The gear room round a robot's turning axis needs a guard against hands and weld spatter, one piece for the left side and one for the right, 3,000 a year. Each stands on the base's deck and covers 150 degrees from a joint at the front, which a separate strip hides. Flat post faces, 35 mm wide, stand 329.5 mm from the axis, with M5 threads 15, 135 and 255 mm above the deck: one column 10 mm from the joint, and two columns 10 mm either side of 147 degrees. A rim turns overhead at 275 mm, and a stop dog sweeps past outside a radius of 346 mm.

Nothing loads this guard but a knock, so 2 mm DC01 sheet will do, laser cut flat with its holes, rolled and powder coated. An inside radius of 330 mm just clears the corners of the flat posts, which lie at 329.96. Outside, at 332, there are 14 mm to the dog, enough for screw heads. At 270 mm high it stays 5 mm under the turning rim.

The three rows of threads lie evenly about half that height. If I keep the shell plain at both edges, the same piece turned upside down fits the other side, so one blank serves left and right. The nine holes are 7 mm for M5 screws, because a rolled arc nearly 870 mm long won't land exactly on its threads. Each shell starts a quarter of a degree from the joint's middle, which leaves about 3 mm between the two under the strip.

CAD program (build123d, mm):

```python
"""Drum shell."""

import math
from collections import namedtuple
from build123d import *

FLOOR = Location()
STOCK = 3  # machining stock on castings
PITCH = {3: 0.5, 4: 0.7, 5: 0.8, 6: 1, 8: 1.25, 10: 1.5, 12: 1.75, 16: 2, 20: 2.5, 24: 3}
AXES = {"X": ((1, 0, 0), (0, 1, 0)), "Y": ((0, 1, 0), (0, 0, 1)), "Z": ((0, 0, 1), (1, 0, 0))}
DOWN = (Align.CENTER, Align.CENTER, Align.MAX)
CUT, ORIGIN = Mode.SUBTRACT, (0, 0, 0)
Seat = namedtuple("Seat", "way at d rise cored island lead", defaults=(0, 0, 0))
Pad = namedtuple("Pad", "way at long wide rise turn", defaults=(STOCK, 0))
Backing = namedtuple("Backing", "way at d rim")  # a flange's far side, faced from its rim in to this diameter
Keyseat = namedtuple("Keyseat", "way at long wide rise turn", defaults=(0,))
Holes = namedtuple("Holes", "way points d depth kind through jig", defaults=("drill", True, False))


def heading(way):
    return Vector(AXES[way[1]][0]) * (1 if way[0] == "+" else -1) if isinstance(way, str) else Vector(way).normalized()


def at(way, point=ORIGIN, turn=0):
    """The place whose z axis points that way."""
    across = AXES[way[1]][1] if isinstance(way, str) else None
    return Plane(origin=Vector(point), x_dir=across, z_dir=heading(way)).location * Rot(0, 0, turn)


def polar(radius, angle):
    return radius * math.cos(math.radians(angle)), radius * math.sin(math.radians(angle))


def spot(frame, *point):
    return tuple((frame * Pos(*point)).position)


def aim(frame, way):
    return tuple(Vector(spot(frame, *heading(way))) - frame.position)


def oblong(u0, u1, v0, v1, radius=0):
    return [(u0, v0, radius), (u1, v0, radius), (u1, v1, radius), (u0, v1, radius)]


def eased(points):
    """Each corner (u, v, radius) as its start, middle and end; a negative radius is a chamfer."""
    flat, out = [Vector(p[0], p[1]) for p in points], []
    for k, p in enumerate(points):
        here, radius = flat[k], p[2] if len(p) > 2 else 0
        back, on = (flat[k - 1] - here).normalized(), (flat[(k + 1) % len(flat)] - here).normalized()
        half = math.radians(back.get_angle(on)) / 2
        reach = radius / math.tan(half) if radius > 0 else -radius
        middle = here + (back + on).normalized() * (radius / math.sin(half) - radius) if radius > 0 else None
        out.append((here + back * reach, middle, here + on * reach))
    return out


def outline(points):
    """A sketch face through corners (u, v) or (u, v, radius)."""
    if isinstance(points, Face):
        return points
    turns, edges = eased(points), []
    for (start, middle, end), following in zip(turns, turns[1:] + turns[:1]):
        if middle is not None:
            edges.append(Edge.make_three_point_arc(start, middle, end))
        elif (end - start).length > 1e-6:
            edges.append(Edge.make_line(start, end))
        if (following[0] - end).length > 1e-6:
            edges.append(Edge.make_line(end, following[0]))
    return Face(Wire(edges))


def slab(shape, axis, start, end, mode=Mode.ADD, frame=FLOOR):
    """Extrudes an outline along an axis; it lies on the next two axes (X: y, z; Y: z, x; Z: x, y)."""
    extrude(frame * at("+" + axis) * Pos(0, 0, start) * outline(shape), end - start, aim(frame, "+" + axis), mode=mode)


def machine(cuts):
    """Takes seats, faces, pads, keyseats and holes out of the part being built."""
    for c in cuts:
        if isinstance(c, Holes):
            with Locations(*[at(c.way, p) for p in c.points]):
                Cylinder(c.d / 2, c.depth, align=DOWN, mode=CUT)
                if c.kind == "tap" and not c.through:
                    Cylinder((c.d - PITCH[c.d]) / 2, c.depth + 3 * PITCH[c.d], align=DOWN, mode=CUT)
                if c.kind == "ream" and not c.through:
                    Cylinder(c.d / 2 - 0.1, c.depth + 1, align=DOWN, mode=CUT)
        elif isinstance(c, (Pad, Keyseat)):
            shape = oblong(-c.long / 2, c.long / 2, -c.wide / 2, c.wide / 2, min(10, c.wide / 2))
            slab(shape, "Z", 0, c.rise + 0.5, CUT, at(c.way, c.at, c.turn))
        elif isinstance(c, Backing):
            slab(Face(Wire.make_circle(c.rim / 2 + 1), [Wire.make_circle(c.d / 2)]), "Z", -STOCK - 1, 0, CUT, at(c.way, c.at))
        else:
            inner, lead = (c.island / 2, c.lead) if isinstance(c, Seat) else (0, 0)
            mouth = [(c.d / 2, c.rise - lead), (c.d / 2 + lead + 0.5, c.rise + 0.5)] if lead else [(c.d / 2, c.rise + 0.5)]
            section = outline([(inner, 0), (c.d / 2, 0), *mouth, (inner, c.rise + 0.5)])
            revolve(at(c.way, c.at) * Rot(90, 0, 0) * section, Axis(c.at, heading(c.way)), mode=CUT)


FOOT = 50
DRUM_R, DRUM_THICK, DRUM_TOP, DRUM_SWEEP, DRUM_GAP = 332, 2, 320, 150, 0.25
POST_SCREWS = 10
SEAM_ROWS = (15, 135, 255)
SEAM_ANGLE = math.degrees(POST_SCREWS / DRUM_R)
SHELL_HOLES = (SEAM_ANGLE - DRUM_GAP, DRUM_SWEEP - 3 * SEAM_ANGLE + DRUM_GAP, DRUM_SWEEP - SEAM_ANGLE + DRUM_GAP)
SHELL_HOLE = 7

with BuildPart() as shell:
    revolve(Rot(90, 0, 0) * outline(oblong(DRUM_R - DRUM_THICK, DRUM_R, 0, DRUM_TOP - FOOT)), Axis.Z, DRUM_SWEEP)
    machine([Holes((*polar(1, a), 0), [(*polar(DRUM_R + 1, a), z) for z in SEAM_ROWS], SHELL_HOLE, 5) for a in SHELL_HOLES])

result = shell.part
```
